The cable bay on the side of a robot's elbow needs a lid that keeps out weld spatter and comes off without undoing the cable conduit.

Datum: the elbow axis, on the bay's flat seat; x forward, z up. The seat's outline is a band round 11 mm circles at (178, 260), (88, 260), (75, 139), (112, 83), (157, 83) and (178, 109), hollowed by a 63 mm arc about (14, 205). M4 threads: (183, 186), (82, 232), (140, 78), (134, 265). Under the front wall, at (188, 150), a slot in the seat, 3.2 mm wide, 12.2 long and 0.7 deep, takes what the mould's gate leaves on the rim.

A steel bracket holds the conduit. It stands in the line of the back wall at (71, 166), faces backward and 13° up, is 70 mm high, 50 mm wide at the foot and 41 at the top. Inside, a junction 30 mm high needs room for 13 mm cables bending over it. 600 a year.

The lid must come away while conduit and bracket stay. So its back wall has a notch that is open at the rim and fits round the bracket. The notch ends 70.5 mm up and flares by 4° a side toward the rim. The bracket slips out at the first movement, and in the mould, cavity and core can shut on each other there without rubbing.

The bracket also sets the height. At 74 mm, with a 3 mm wall, the top clears it and leaves 41 mm over the junction for the cables. The outline follows the seat, the top edge is rounded to 6 mm, and the sides have 1.2° of draft.

Flame-retardant PC-ABS stands up to sparks, and 600 a year carry a mould for this outline. Four M4 screws sit deep in grooves that open outward, on 4 mm floors, so they are short and easy to reach.

CAD program (CadQuery, mm):

```python
"""Elbow cover. The origin is the brief's datum, but y is up (the brief's z) and z points outward from the seat.

BAY is the bay's outline at the robot's middle plane, 144 mm inside the seat; the draft narrows it by 3 mm to the seat's outline.
"""

import math
import cadquery as cq

DRAFT = 1.2
SLOPE = math.tan(math.radians(DRAFT))
LEAD = 0.5
SKIN, COVER_FLOOR = 3, 4  # mouldings: wall, and what lies under a screw's head
COVE, SHUT_OFF = SKIN / 2, 4  # the radius of their inside corners; the lean of a notch where cavity and core shut on each other
CLEAR = {3: 3.4, 4: 4.5, 5: 5.5, 6: 6.6, 8: 9, 10: 11, 12: 13.5}
HEAD = {3: (5.5, 2.5), 4: (7, 3), 5: (8.5, 4), 6: (10, 5), 8: (13, 6), 10: (16, 8), 12: (18, 10)}  # ISO 4762: head, key
PLATE = 3.04
BAY = [(178, 260, 14), (88, 260, 14), (14, 205, -60), (75, 139, 14), (112, 83, 14), (157, 83, 14), (178, 109, 14)]
BAY_Y, BAY_COVER_DEPTH, BAY_PORT_Y = -144, 74, -186
BRACKET_W = 50
BRACKET_FOOT = 28
BAY_SCREWS = [(183, 186, 0), (82, 232, 180), (140, 78, 270), (134, 265, 90)]
SCREW = 4


def polar(r, angle, about=(0, 0)):
    return about[0] + r * math.cos(math.radians(angle)), about[1] + r * math.sin(math.radians(angle))


def touch_angle(first, second):
    """The direction from the circles' centres to where their common tangent touches them."""
    (u0, v0, r0), (u1, v1, r1) = first, second
    return math.degrees(math.atan2(v1 - v0, u1 - u0) - math.acos((r0 - r1) / math.hypot(u1 - u0, v1 - v0)))


def hull(circles, z, inset=0):
    """A band laid round circles (u, v, r), listed anticlockwise; a negative r is a hollow."""
    circles = [(u, v, r - inset) for u, v, r in circles]
    touches = []
    for first, second in zip(circles, circles[1:] + circles[:1]):
        angle = touch_angle(first, second)
        touches.append((polar(first[2], angle, first[:2]), polar(second[2], angle, second[:2])))
    band = cq.Workplane("XY", origin=(0, 0, z)).moveTo(*touches[0][0])
    for (_, b), (c, _) in zip(touches, touches[1:] + touches[:1]):
        band = band.lineTo(*b).tangentArcPoint(c, relative=False)
    return band.close().val()


def drawn(circles, z, depth, draft=DRAFT, inset=0):
    """An outline drawn up from z by depth, narrowing by the draft."""
    near = hull(circles, z, inset)
    far = hull(circles, z + depth, inset + depth * math.tan(math.radians(draft)))
    return cq.Solid.makeLoft([near, far], True)


def bracket_width(z):
    """Over its bend the bracket narrows as the cover's notch does."""
    return BRACKET_W - 2 * (z - 2 * PLATE) * math.tan(math.radians(SHUT_OFF))


def bracket_place(z):
    """The heel of the conduit's bracket on the bay's seat, flush with the cover's back wall at the port; its x looks outward."""
    (u0, v0, r0), (u1, v1, r1) = BAY[2:4]
    out = polar(1, touch_angle(*BAY[2:4]))
    reach = (r0 + r1) / 2 + SLOPE * BAY_PORT_Y
    return cq.Plane(
        origin=((u0 + u1) / 2 + out[0] * reach, (v0 + v1) / 2 + out[1] * reach, z),
        xDir=(out[0], out[1], 0),
        normal=(0, 0, 1),
    )


def coved(room, r):
    """Rounds the creases of a cover's room, over its seat."""
    faces = [(face, face.Edges()) for face in room.faces().vals()]

    def is_crease(edge):
        sides = [face for face, edges in faces if any(edge.isSame(other) for other in edges)]
        if len(sides) != 2 or edge.BoundingBox().zmax <= LEAD:
            return False
        middle = edge.positionAt(0.5)
        return math.degrees(sides[0].normalAt(middle).getAngle(sides[1].normalAt(middle))) > 15

    return room.edges().filter(is_crease).fillet(r)


def grooves(grow=0, floor=COVER_FLOOR, flare=1):
    r, depth = HEAD[SCREW][0] / 2 + 0.8 + grow, BAY_COVER_DEPTH + 2
    return [drawn([(u, v, r), (*polar(18, angle, (u, v)), r + flare)], floor, depth, -DRAFT) for u, v, angle in BAY_SCREWS]


def tray(wall, edge=6):
    """The outside (no wall) or the room of a flat-topped cover with a rounded edge."""
    body = drawn(BAY, -wall, BAY_COVER_DEPTH, DRAFT, -BAY_Y * SLOPE + wall - wall * SLOPE)
    return cq.Workplane(obj=body).faces(">Z").edges().fillet(edge - wall)


# The room, less the bosses behind the grooves, with its corners rounded.
room = tray(SKIN).val().cut(*grooves(SKIN - 0.5, -2, flare=4)).clean()
hollow = coved(cq.Workplane(obj=room.Solids()[0]), COVE)

holes = (
    cq.Workplane("XY", origin=(0, 0, -1))
    .pushPoints([(u, v) for u, v, _ in BAY_SCREWS])
    .circle(CLEAR[SCREW] / 2)
    .extrude(COVER_FLOOR + 2)
)

# It is notched round the conduit's bracket, and lifts off without the conduit; the notch flares toward the rim.
height = BAY_COVER_DEPTH - SKIN - 0.5
length, width = BRACKET_FOOT / 2, bracket_width(height) + 1
spread = 2 * (height + 1) * math.tan(math.radians(SHUT_OFF))
notch = (
    cq.Workplane(bracket_place(height))
    .center(-BRACKET_FOOT / 4, 0)
    .rect(length, width)
    .workplane(offset=-height - 1)
    .rect(length + spread, width + spread)
    .loft(ruled=True)
)

cover = tray(0).cut(hollow)
for groove in grooves():
    cover = cover.cut(groove)

result = cover.cut(holes).cut(notch)
```
